A spray gun's air hose snaps onto this piece under the grip. On one side it screws into a cast aluminium boss, 17.5 mm across, with a G1/4 thread 14.1 mm deep. On the other it enters a 20-series quick coupler, which fixes the nose. Measured outward from the boss's face, the nose is 13 mm across up to 8.2 mm; a 10.2 mm neck for the locking balls runs from 9.4 to 11.2 mm; a 13 mm collar from 12.4 to 14 mm tapers to 11 mm at 19 mm; the end is at 25 mm. Air is at 3 bar at most, and the gun's next passage is 5.5 mm wide. The hose is dragged about and coupled many times a day. 50,000 a year.

Locking balls and daily coupling wear the nose, so the plug is steel rather than brass: free-cutting 11SMnPb30, turned from hexagon bar, tumbled and chromed against rust and wear.

A 12 mm long G1/4 stud fits the port with 2 mm to spare. Its thread is parallel and does not seal by itself, so it goes in with a thread sealant, which also locks it against the tugging of the hose. Between stud and nose stays a short hexagon, 16 mm across flats, with its corners turned to 17.5 mm, flush with the boss. It is only 3.7 mm high, since the coupler needs the rest of the length, but an ordinary spanner still fits: it lies against the boss and stands out over the 13 mm nose.

The bore is 7.5 mm right through. That is 44 mm², nearly twice the 24 mm² of the gun's own passage, so the plug does not throttle the air. It leaves a wall of 1.35 mm at the ball neck, the thinnest place apart from the chamfered end.

CAD program (FreeCAD, mm):

```python
"""Air plug."""

import math
import FreeCAD as App
import Part
from FreeCAD import Vector

G14_D, G14_RELIEF = 13.16, 11.3  # G1/4, ISO 228
NECK = 1.5

PLUG_BOSS_D = 17.5
PLUG_STUD = 12
PLUG_AF, PLUG_BORE, PLUG_END = 16, 7.5, 25

# (diameter, z)
AIR_PLUG = [
    (G14_RELIEF, -PLUG_STUD), (G14_D, (G14_D - G14_RELIEF) / 2 - PLUG_STUD), (G14_D, -NECK),
    (G14_RELIEF, -NECK), (G14_RELIEF, 0),
    (PLUG_AF, 0), (PLUG_BOSS_D, 0.4), (PLUG_BOSS_D, 3.2), (PLUG_AF, 3.7), (13, 3.7), (13, 8.2),
    (10.2, 9.4), (10.2, 11.2), (13, 12.4), (13, 14), (11, 19), (11, 24.5), (10, PLUG_END),
]

corner_r = PLUG_AF / 2 / math.cos(math.radians(30))
corners = [
    Vector(
        corner_r * math.cos(math.radians(60 * i)),
        corner_r * math.sin(math.radians(60 * i)),
        -PLUG_STUD - 1,
    )
    for i in range(6)
]
hexagon = Part.Face(Part.makePolygon(corners + corners[:1])).extrude(
    Vector(0, 0, PLUG_STUD + PLUG_END + 2)
)

section = [(PLUG_BORE, -PLUG_STUD), *AIR_PLUG, (PLUG_BORE, PLUG_END)]
points = [Vector(0, d / 2, z) for d, z in section]
profile = Part.Face(Part.makePolygon(points + points[:1]))
plug = profile.revolve(Vector(0, 0, 0), Vector(0, 0, 1), 360).common(hexagon)

result = plug
Part.show(result)
```
